Design the flexible toothed cup of an 80:1 strain wave gear. It passes 96 N m to the output at every start, and 165 N m rarely. Heights are from the mounting face, positive toward the output.

- Inside: a flexible bearing, 49.06 mm outside and 8.13 mm wide, centred at -21.25. Its oval cam turns at 3,500 rpm and bends the rim 0.34 mm out and in.
- Outside: a fixed ring with 162 internal teeth from -25.5 to -15.5, with tips on about 51 mm. A standard module 0.3 hob is in stock. The housing's bore is 54 mm.
- Output flange: face at 2.5, six M4 threads and four 4 mm dowels on a 24 mm circle, the screws from 0° and the dowels at 30°, 150°, 210° and 330°.
- A clamp ring with a 16 mm spigot presses from inside at height 0.

All runs in grease. 1,200 are needed yearly.

The rim bends twice per input turn, so everything between teeth and boss is thin. The wall is 0.3 mm. The diaphragm tapers from 0.5 mm at the boss to 0.25 mm at 44 mm diameter, where 96 N m gives the highest shear: 96,000 / (2π × 22² × 0.25) = 126 MPa. Bending comes on top and needs a fatigue test.

The cup is 42CrMo4, bored from quenched and tempered bar, with its wall turned over an inner plug. Barrel polishing then smooths the surface against cracks.

With two teeth fewer than the ring, it has 160. A profile shift of 4.8 lets the module 0.3 hob cut them out at 51.1 mm. Bent by the cam, the cup opens as a cone, so the teeth sink 0.11 mm toward the rim and lie level in mesh.

The boss is 2.5 mm thick. Its dowel holes are reamed together with the flange's.

CAD program (CadQuery, mm):

```python
"""Flexspline. The cup, round as it is cut. Like a spring it is drawn unbent: in the gear, the oval cam bends its rim 0.34 out and in,
and so holds its teeth 0.35 deep in the fixed ring at both ends of the major axis."""

import math
import cadquery as cq

EDGE, LEAD_IN = 0.3, 0.5  # chamfers; how far the tooth gaps are cut on past the rim
CLEARANCE = {3: 3.4, 4: 4.5}  # ISO 273 medium
PIN_FIT = 0.02  # stock reamers, this far under a pin to press it and over it to let it slide
OUTPUT_BACK_Z = 2.5
CENTRING_D = 16
MODULE = 0.3
CUP_TEETH = 160
PRESSURE_ANGLE, SHIFT = 20, 4.8
CUP_RIM_Z = -25.5
TOOTH_BAND = 12.7
BAND_RUN_OUT = 2
BOSS_D = 32
TAPER_Z, TAPER = -19.5, 0.11  # lead relief
CUP_PITCH_D, CUP_TIP_D = MODULE * CUP_TEETH, 51.1
CUP_ROOT_D = CUP_PITCH_D + 2 * MODULE * (SHIFT - 1.25)
CUP_BORE, CUP_WALL, CUP_KNEE_R, RIM_EDGE = 49.06, 0.3, 1, 0.1
DIAPHRAGM_ROOT, DIAPHRAGM, DIAPHRAGM_D = 0.5, 0.25, 44  # it thins from the boss out to this diameter, for an even stress
CUP_PCD = 24
CUP_SCREWS = 6
CUP_DOWEL_D = 4
CUP_DOWEL_ANGLES = (30, 150, 210, 330)


def polar(d, angle):
    return (d / 2 * math.cos(math.radians(angle)), d / 2 * math.sin(math.radians(angle)))


def bolt_circle(d, count, first=0):
    return [polar(d, first + 360 * k / count) for k in range(count)]


CUP_SPOTS = bolt_circle(CUP_PCD, CUP_SCREWS)
CUP_DOWEL_SPOTS = [polar(CUP_PCD, angle) for angle in CUP_DOWEL_ANGLES]


def half_section(*corners):
    """Half of a turned section in XZ. A corner is (diameter, z), or (diameter, z, chamfer or fillet, its size)."""
    points = [(d / 2, z) for d, z, *_ in corners]
    section = cq.Sketch().polygon(points + points[:1])
    for d, z, ease, size in sorted((c for c in corners if len(c) == 4), key=lambda c: c[3]):
        corner = cq.selectors.NearestToPointSelector((d / 2, z, 0))
        section = ease(section.reset().vertices(corner), size)
    return section.reset()


def cup_tooth_width(d):
    """Thickness of a flexspline tooth at diameter d."""
    pitch_angle = math.radians(PRESSURE_ANGLE)
    half_tooth = (math.pi / 2 + 2 * SHIFT * math.tan(pitch_angle)) / CUP_TEETH
    angle = math.acos(CUP_PITCH_D * math.cos(pitch_angle) / d)
    return d * (half_tooth + math.tan(pitch_angle) - pitch_angle - math.tan(angle) + angle)


def cup_gap():
    """The gap between two flexspline teeth, on +X, drawn on past their turned tips."""
    foot, top = (polar(d, 180 / CUP_TEETH - math.degrees(cup_tooth_width(d) / d)) for d in (CUP_ROOT_D + MODULE, CUP_TIP_D + MODULE / 3))
    outline = (
        cq.Workplane("XY", origin=(0, 0, TAPER_Z))
        .moveTo(*foot)
        .lineTo(*top)
        .lineTo(top[0], -top[1])
        .lineTo(foot[0], -foot[1])
        .threePointArc((CUP_ROOT_D / 2, 0), foot)
        .close()
    )
    return cq.Face.makeFromWires(outline.val())


def flexspline_section():
    chamfer, fillet = cq.Sketch.chamfer, cq.Sketch.fillet
    wall_d, band_z = CUP_BORE + 2 * CUP_WALL, CUP_RIM_Z + TOOTH_BAND
    return half_section(
        (CENTRING_D, OUTPUT_BACK_Z, chamfer, EDGE), (BOSS_D, OUTPUT_BACK_Z, chamfer, EDGE), (BOSS_D, DIAPHRAGM_ROOT, fillet, CUP_KNEE_R),
        (DIAPHRAGM_D, DIAPHRAGM), (wall_d, DIAPHRAGM, fillet, CUP_KNEE_R + DIAPHRAGM), (wall_d, band_z + BAND_RUN_OUT),
        (CUP_TIP_D, band_z), (CUP_TIP_D, TAPER_Z), (CUP_TIP_D - 2 * TAPER, CUP_RIM_Z), (CUP_BORE, CUP_RIM_Z, chamfer, RIM_EDGE),
        (CUP_BORE, 0, fillet, CUP_KNEE_R), (CENTRING_D, 0, chamfer, EDGE))


sinking = cq.Vector(-TAPER, 0, CUP_RIM_Z - TAPER_Z)
straight = cq.Solid.extrudeLinear(cup_gap(), cq.Vector(0, 0, CUP_RIM_Z + TOOTH_BAND + BAND_RUN_OUT - TAPER_Z))
relieved = cq.Solid.extrudeLinear(cup_gap(), sinking.normalized() * (sinking.Length + LEAD_IN))
gap = cq.Workplane(obj=straight).union(cq.Workplane(obj=relieved)).val()

cup = (
    cq.Workplane("XZ")
    .placeSketch(flexspline_section())
    .revolve(360, (0, 0, 0), (0, 1, 0))
    .copyWorkplane(cq.Workplane("XY", origin=(0, 0, OUTPUT_BACK_Z)))
    .pushPoints(CUP_SPOTS)
    .hole(CLEARANCE[4])
    .pushPoints(CUP_DOWEL_SPOTS)
    .hole(CUP_DOWEL_D - PIN_FIT)
)
gaps = [gap.rotate(cq.Vector(0, 0, 0), cq.Vector(0, 0, 1), 360 * k / CUP_TEETH) for k in range(CUP_TEETH)]

result = cq.Workplane(obj=cup.val().cut(*gaps).clean())
```
